Design the pin for the link joints of a pallet truck's lift. In the middle of each joint is a fixed sleeve, 32 mm long, with a dry-running PTFE-lined bush of 20 mm bore pressed into each end. Each bush reaches 15 mm in. A 15 mm thick link plate with a reamed 20 mm hole stands on either side, its inner face 19 mm from the middle of the sleeve.

The plates swing through 52° at every lift, and the pin has to turn with them, so that all the wear stays in the bushes. Nothing may stick out beyond the plates. The worst joint carries 8 kN across the pin. There are six joints on a truck and we make 200 trucks a year, which run indoors on dusty floors.

A dry bush lasts only against a hard, smooth pin, so this one is turned from 42CrMo4, hardened and ground centreless. The ground diameter is 19.95 mm, which runs freely in the 20 mm bushes.

Its length is 68 mm, flush with the outer faces of the plates. Half the load, 4 kN, acts at the middle of each plate, 18 mm from the middle of the nearest bush. That bends the pin with 72 N m, or about 92 MPa, which is low for this steel.

To make it turn with the plates, it has a 5 mm cross hole 26.5 mm to each side of its middle, at mid-thickness of each plate. A spring pin through plate and pin locks both turning and sliding, and a punch drives it out again. The ends have 1 mm chamfers, which lead the pin past the bushes without scraping their lining.

CAD program (FreeCAD, mm):

```python
"""Pivot pin."""

import FreeCAD as App
import Part
from FreeCAD import Vector

CHEEK = 15
PIN = 20
SPRING_PIN = 5
RUN = 0.05
LINK_BUSH = (PIN, 23, 15, 30, 1.5)  # ISO 3547: bore, seat, seated length, flange and its thickness
BUSH_FLANGE = LINK_BUSH[4]
BOSS_LENGTH = 32
SIDE_PLAY = 1.5
CHEEK_X = BOSS_LENGTH / 2 + BUSH_FLANGE + SIDE_PLAY


def rod(diameter, start, way, length):
    """A cylinder from start along way."""
    return Part.makeCylinder(diameter / 2, length, Vector(*start), Vector(*way))


def pin_blank(half, lead=1):
    """A pivot pin about its middle."""
    d = PIN - RUN
    blank = rod(d, (0, 0, -half), (0, 0, 1), 2 * half)
    rims = [e for e in blank.Edges if isinstance(e.Curve, Part.Circle)]
    return blank.makeChamfer(lead, rims)


def make_pin(half, *crossed):
    """Cross-drilled that far from its middle."""
    pivot = pin_blank(half)
    for z in crossed:
        pivot = pivot.cut(rod(SPRING_PIN, (-PIN, 0, z), (1, 0, 0), 2 * PIN))
    return pivot


result = make_pin(CHEEK_X + CHEEK, CHEEK_X + CHEEK / 2, -CHEEK_X - CHEEK / 2)
Part.show(result)
```
